For the folding brush arms of a street sweeper, 600 a year: the pivot pin that joins a link to its fork. The fork's two plates are 5 mm thick, with inner faces 53 mm apart and holes of 12.2. Between them sit two link bars, centred 45 mm apart, each with a plain bearing of 12 mm bore.

Spring, actuator and the weight of the brush can add up to about 900 N across the pin. The links rock through some 30 degrees. The pin is in spray and grit without grease, goes in from one side only, and must come out again for service.

The pin lives in spray, so it is 304, turned from bar. The shank is 11.94, a running fit in the 12 mm bearings.

Each side carries 450 N from a fork plate to a link bar, and their middles are 6.5 mm apart. That bends the pin with 2.9 N m, about 18 MPa, so the bearing's bore sets the diameter, not strength.

A head, 18 across and 3 thick, stops it at one plate. At the far end a groove, 10 mm in diameter and 1.25 wide, takes a standard E-clip, which comes off with a screwdriver. The fork measures 63 over its plates and the groove begins at 63.6, so the clip goes on without force and never squeezes the fork. Beyond the groove nearly 3 mm of shank backs the clip, and a chamfered nose leads the pin through the four holes.

The part in CadQuery (millimetres):

```python
"""Link pin."""

import cadquery as cq

LINK_T = 5
CLEVIS_GAP = 53
PIN_D = 12

PIN_GRIP = CLEVIS_GAP + 2 * LINK_T + 0.6
LINK_PIN_PROFILE = [(0, 3), (8.5, 3), (9, 2.5), (9, 0), (PIN_D / 2 - 0.03, 0), (PIN_D / 2 - 0.03, -PIN_GRIP), (5, -PIN_GRIP), (5, -PIN_GRIP - 1.25), (PIN_D / 2 - 0.03, -PIN_GRIP - 1.25),
                    (PIN_D / 2 - 0.03, -PIN_GRIP - 3.2), (PIN_D / 2 - 0.83, -PIN_GRIP - 4), (0, -PIN_GRIP - 4)]  # groove for DIN 6799 10


def make_link_pin():
    return cq.Workplane("XZ").polyline(LINK_PIN_PROFILE).close().revolve(360, (0, 0, 0), (0, 1, 0))


result = make_link_pin()
```
